A door for the battery pocket under a robotic mower, opened with a screwdriver when the pack needs changing.

Datum: the pocket's centre, on the flat underside of the mower's body, 46 mm above the ground; the nose is ahead.
- Pocket opening: 98 × 72 mm, with a finger scallop 26 mm wide and 13 mm deep in the middle of each end, so 124 × 72 mm overall.
- The body has six screw holes for 3.5 mm screws at (±57,±28) and (0,±44).
- A foam seal, 132 × 80 × 3 mm overall, lies between door and body and should end up 2 mm thick. It has the opening's outline, 4 mm larger all round: 106 × 80 mm, with a tongue 34 mm wide and 13 mm long at each end.
- Pack: 0.37 kg, held up by the door through the foam.
- Room: 52 mm ahead, 54 behind, 100 to each side, 8 mm down.
- Grass, splashes, scraping over bumps; shaded.
- 20,000 a year.

The seal decides the shape. A shallow tray holds the foam in a recess exactly 2 mm deep. Six bosses and the rim meet the body when the recess is closed, so the screws can't crush the foam further, however hard they are turned.

It is an ABS moulding of 140 × 100 mm with a 3 mm floor, 5 mm deep in all, which leaves 41 mm above the ground, or 38 mm under the screws' pan heads, which stand 2.9 mm proud. Corners of 10 mm radius ease it past grass, but 1° of draft alone would lean the sides in by only 0.09 mm and leave a sharp lower edge to catch. So that edge has a 2 mm chamfer all round, which ends 0.6 mm short of the nearest screw heads; the 3 mm of side above it stay all but upright.

The pack weighs under 4 N, so the screws are spaced for the seal, not the load: two at each end and one in the middle of each long side. The 3.9 mm holes give the screws some play. With no undercuts, the part comes out of a plain two-plate mould.

The part in build123d (millimetres):

```python
"""Hatch, drawn in the mower's coordinates: z = 0 is the ground, the nose points to -y, and the brief's datum lies at (0, 36, 46)."""

import math
from build123d import *

WALL = 3
DRAFT = 1.0
SUMP_Z = 46
BAY = (98, 72)
BAY_AT = (0, 36)
SCALLOP_L = 13
HATCH_SCREWS = [(57, 8), (-57, 8), (57, 64), (-57, 64), (0, -8), (0, 80)]
HATCH_GAP = 2
HATCH_BEVEL = 2  # all round the lower edge, so that it slides over grass and bumps


def outline(points, radius=0.0, grow=0.0):
    """A polygon with round corners, grown all round. A third number of a point is that corner's own radius."""
    corners = [Vector(p[0], p[1]) for p in points]
    turn = math.copysign(1, sum(a.cross(b).Z for a, b in zip(corners, corners[1:] + corners[:1])))
    ends = []
    for k, corner in enumerate(corners):
        come, go = (corner - corners[k - 1]).normalized(), (corners[(k + 1) % len(corners)] - corner).normalized()
        out = Vector(come.Y + go.Y, -come.X - go.X) * (turn / (1 + come.dot(go)))
        corner, r = corner + out * grow, points[k][2] if len(points[k]) > 2 else radius
        if not r:
            ends.append([corner])
            continue
        r = max(r + grow * turn * math.copysign(1, come.cross(go).Z), 0.3)
        half = math.acos(come.dot(go)) / 2
        ends.append([corner - come * r * math.tan(half), corner + (go - come).normalized() * r * (1 / math.cos(half) - 1), corner + go * r * math.tan(half)])
    edges = []
    for here, there in zip(ends, ends[1:] + ends[:1]):
        if len(here) == 3:
            edges.append(Edge.make_three_point_arc(*here))
        edges.append(Edge.make_line(here[-1], there[0]))
    return Wire(edges)


def rect(width, length, at=(0, 0)):
    return [(at[0] + i * width / 2, at[1] + j * length / 2) for i, j in ((1, 1), (-1, 1), (-1, -1), (1, -1))]


def stack(points, radius, levels, plane=Plane.XY):
    """A solid through one outline at several levels: (height, grown by)."""
    return Solid.make_loft([plane.offset(z) * outline(points, radius, grow) for z, grow in levels], ruled=True)


def prism(points, start, end, plane=Plane.XY, radius=0.0, grow=0.0):
    return Solid.extrude(plane.offset(start) * Face(outline(points, radius, grow)), plane.z_dir * (end - start))


def peg(at, d, wide, narrow, draft=DRAFT, plane=Plane.XY):
    """A boss or a cored hole: d across at one level, tapering to the other."""
    base = Plane(plane.from_local_coords((*at, wide)), plane.x_dir, plane.z_dir * math.copysign(1, narrow - wide))
    height = abs(narrow - wide)
    return Solid.make_cone(d / 2, d / 2 - height * math.tan(math.radians(draft)), height, base) if draft else Solid.make_cylinder(d / 2, height, base)


def hole(at, d, start, end, plane=Plane.XY):
    return peg(at, d, start, end, 0, plane)


HATCH = (BAY[0] + 2 * SCALLOP_L + 16, BAY[1] + 28)
HATCH_Z = SUMP_Z - HATCH_GAP - WALL
SIDE_LEAN = (SUMP_Z - HATCH_Z - HATCH_BEVEL) * math.tan(math.radians(DRAFT))  # of the sides above the bevel

with BuildPart() as hatch:
    add(stack(rect(*HATCH, BAY_AT), 10, [(SUMP_Z, 0), (HATCH_Z + HATCH_BEVEL, -SIDE_LEAN), (HATCH_Z, -SIDE_LEAN - HATCH_BEVEL)]))
    add(prism(rect(*HATCH, BAY_AT), SUMP_Z - HATCH_GAP, SUMP_Z + 1, radius=10, grow=-2), mode=Mode.SUBTRACT)
    add([hole(at, 7, HATCH_Z + 1, SUMP_Z) for at in HATCH_SCREWS])
    add([hole(at, 3.9, HATCH_Z - 1, SUMP_Z + 1) for at in HATCH_SCREWS], mode=Mode.SUBTRACT)

result = hatch.part
```
